Two cheeks hang a motor mount from its pivot in the web drive of a rail robot. This is the left one. Sizes count from the pivot axis, outboard (away from the rail) and up.
- Pivot: a flanged bush, 12 outside, with 6 of barrel behind a flange 1 thick.
- Mount: a flat side face from 72 to 92 up, reaching 70 outboard, with M5 threads at 36 and 60 outboard, 78 up. An ear sticks out of this face as far as 24 outboard, and the radius of 4.5 in its corner runs on to 28.5.
- A plastic cover is screwed to the cheek's outside with M4 at 41 outboard, 26 and 52 up. The robot works in firedamp, so the cover's conductive paint is earthed through these screws and the cheek.
- Between the mount's side and the fixed tower there is 9.5, which also holds the bush's flange and a 2 mm washer.
- A clamp spring, 21 outside, lies beside the cheek from 24 to 61 outboard, with its axis 82 up. It leaves 6.5 between itself and the mount's side.
- Load at the pivot: 230 N across the rail, 140 N along it and 280 N up or down.
- Behind covers; 240 a year.

Everything this piece joins lies in one plane, so a flat plate does it, laser-cut from 5052 aluminium. Covers keep it from striking anything.

The thickness is 6. It supports the bush's whole barrel and gives M4 screws six millimetres of thread. With flange and washer it fills 9 of the 9.5 available.

The force along the rail bends the plate across its thin side. At the mount's lower edge that is 140 N × 72 mm on 41 × 6² / 6 = 246 mm³, or 41 MPa. The two forces in the plate's own plane add about 18 MPa, and the alloy yields only at about 190 MPa.

The top part starts 29 outboard, which clears the radius in the ear's corner by 0.5. From there the plate slants down to the pivot. Its two M5 holes are countersunk from outside, because the clamp spring passes over them only 0.5 off the plate. The bush's seat is reamed after cutting, because a laser edge is too rough for a press fit, and the cover's threads are tapped in a jig. Powder coating finishes it, with the bush's seat, the threads and the countersinks masked: a coat there would spoil the press fit and cut the cover off from earth.

CAD program (FreeCAD, mm):

```python
"""Left cheek. The pivot axis is at y = -28, z = -100; outboard is -y, up is +z, and the mount's side is at x = 0."""

import math
import FreeCAD as App
import Part
from FreeCAD import Vector

MOUNT_Z = -28
MOUNT_T = 20
MOUNT_Y = (-98, -38)
CHEEK_T, CHEEK_SCREWS, CHEEK_SCREW_Z, COVER_SCREWS = 6, (-64, -88), -22, [(-69, -48), (-69, -74)]
PIVOT_Y = -28
PIVOT_Z = -100
CLEAR = {2: 2.4, 3: 3.4, 4: 4.5, 5: 5.5, 6: 6.6, 8: 9}
X = Vector(1, 0, 0)


def outline(points):
    """A face at x = 0 through points (y, z), each with its corner radius."""
    spots, edges = [], []
    for before, here, after in zip([points[-1], *points], points, [*points[1:], points[0]]):
        p, radius = Vector(0, here[0], here[1]), here[2]
        back = (Vector(0, before[0], before[1]) - p).normalize()
        on = (Vector(0, after[0], after[1]) - p).normalize()
        half = back.getAngle(on) / 2
        reach = radius / math.tan(half)
        spots.append((p + back * reach, p + (back + on).normalize() * (radius / math.sin(half) - radius), p + on * reach))
    for (start, middle, end), following in zip(spots, [*spots[1:], spots[0]]):
        edges.append(Part.Arc(start, middle, end).toShape())
        edges.append(Part.LineSegment(end, following[0]).toShape())
    return Part.Face(Part.Wire(edges))


def sunk(size, depth, point, direction):
    """A clearance hole for an ISO 10642 screw, from its head at point along direction."""
    radius, head = CLEAR[size] / 2, 1.12 * size
    hole = Part.makeCylinder(radius, depth, point, direction)
    return hole.fuse(Part.makeCone(head, radius, head - radius, point, direction))


MOUNT_TOP = MOUNT_Z + MOUNT_T
hand = -1

points = [(-57, MOUNT_TOP, 2), (MOUNT_Y[0], MOUNT_TOP, 2), (MOUNT_Y[0], -40, 12), (-78, -84, 12), (-38, PIVOT_Z - 13, 12), (PIVOT_Y + 13, PIVOT_Z - 13, 12),
    (PIVOT_Y + 13, PIVOT_Z + 8, 12), (-57, -40, 20)]
plate = outline(points).extrude(X * (hand * CHEEK_T))
plate = plate.cut(Part.makeCylinder(6, CHEEK_T, Vector(0, PIVOT_Y, PIVOT_Z), X * hand))
for y, z in COVER_SCREWS:
    plate = plate.cut(Part.makeCylinder(2, CHEEK_T, Vector(0, y, z), X * hand))
for y in CHEEK_SCREWS:
    plate = plate.cut(sunk(5, CHEEK_T, Vector(hand * CHEEK_T, y, CHEEK_SCREW_Z), X * -hand))

result = plate
Part.show(result)
```
